A printer trolley drives itself along a rack. This shaft takes the torque from a gearbox on the trolley's middle to a pinion at its side.

Places along the axis, from the pinion's outer face:

- 0 to 15: pinion, bore 10.03, keyway 3 wide. It wears, so it must come off from this end.
- 15 to 31.5: loose spacer, bore 10.2.
- 31.5 to 39.5: ball bearing 6000 in a fixed hanger, whose hole on the pinion's side of the bearing is 22 wide.
- 170.5 to 220.5: the gearbox's hollow shaft, bore 11, keyway 4 wide.

The pinion's pitch radius is 15.9 mm, with 20 degree teeth. Peak tangential force is 600 N, rated 300 N, at up to 90 rpm in both directions. The hanger is fitted after the shaft is in the gearbox. One a machine, 150 a year.

Peak torque is 600 N x 15.9 mm = 9.5 N m, and the tooth force of 638 N hangs 28 mm outside the bearing's middle. On the 10 mm journal that bends with 638 x 28 / 98 = 182 MPa, about 200 MPa with the torsion, so I choose C45, turned from bright bar and blackened.

The journal is 10.01 for a press fit in the bearing. A 12 mm middle gives the bearing a shoulder; the last 50 mm are 10.98 and slide into the gearbox.

Keys carry the torque: 3 x 10 under the pinion, 4 x 20 in the gearbox. The short one is the limit: 1,900 N on about 8 mm² of the pinion's keyway is 230 MPa at peak, half that at rated force.

The shaft ends 1 mm inside the pinion's face. A screw in its M4 thread, with a washer, thus clamps pinion, spacer and bearing against the shoulder.

The model, in CadQuery:

```python
"""Pinion shaft, along z. z = 0 is its end in the pinion, 1 mm in from the pinion's outer face, so that places here are 1 less than those in the brief."""

import cadquery as cq

PITCH = {3: 0.5, 4: 0.7, 5: 0.8, 6: 1.0, 8: 1.25, 10: 1.5}  # ISO metric coarse
JOURNAL_R = 10.01 / 2
X_MOTOR_Y = -12
X_HUB_L, X_HUB_BORE, X_SHAFT_D, X_JOURNAL = 50, 11, 12, 38.5
HANGER_Y = -174
HANGER_T = 12
X_SHAFT_START = HANGER_Y + HANGER_T / 2 - X_JOURNAL
X_SHAFT_L = X_MOTOR_Y + X_HUB_L / 2 - X_SHAFT_START
PINION_KEY, HUB_KEY = (3, 10, 7), (4, 20, X_SHAFT_L - X_HUB_L / 2)  # DIN 6885 keys: width, length, place on the shaft


def turned(*points):
    """The solid of revolution about z of an outline of (radius, z) points."""
    return cq.Workplane("XZ").polyline(points).close().revolve(360, (0, 0), (0, 1))


def tapped(d, depth):
    """Blind tapped holes, drilled three pitches deeper than their thread."""
    core, drilled = (d - PITCH[d]) / 2, depth + 3 * PITCH[d]
    return turned((0, 0), (d / 2, 0), (d / 2, depth), (core, depth), (core, drilled), (0, drilled + 0.6 * core))


def key_shape(w, length, x, z):
    """A DIN 6885 A key that stands on x, along z."""
    return cq.Workplane("YZ", origin=(x, 0, z)).slot2D(length, w, 90).extrude(w)


def key_floor(d, w):
    return d / 2 - 0.6 * w


PINION_END = ((JOURNAL_R - 0.5, 0), (JOURNAL_R, 0.5), (JOURNAL_R, X_JOURNAL), (X_SHAFT_D / 2, X_JOURNAL))
HUB_END = ((X_SHAFT_D / 2, X_SHAFT_L - X_HUB_L), (X_HUB_BORE / 2 - 0.01, X_SHAFT_L - X_HUB_L), (X_HUB_BORE / 2 - 0.01, X_SHAFT_L - 0.5), (X_HUB_BORE / 2 - 0.51, X_SHAFT_L))
KEYSEATS = ((10, PINION_KEY), (X_HUB_BORE, HUB_KEY))
PINION_THREAD = 11


def make_pinion_shaft():
    shaft = turned((0, 0), *PINION_END, *HUB_END, (0, X_SHAFT_L))
    for d, (w, length, z) in KEYSEATS:
        shaft = shaft.cut(key_shape(w, length, key_floor(d, w), z))
    return shaft.cut(tapped(4, PINION_THREAD))


result = make_pinion_shaft()
```
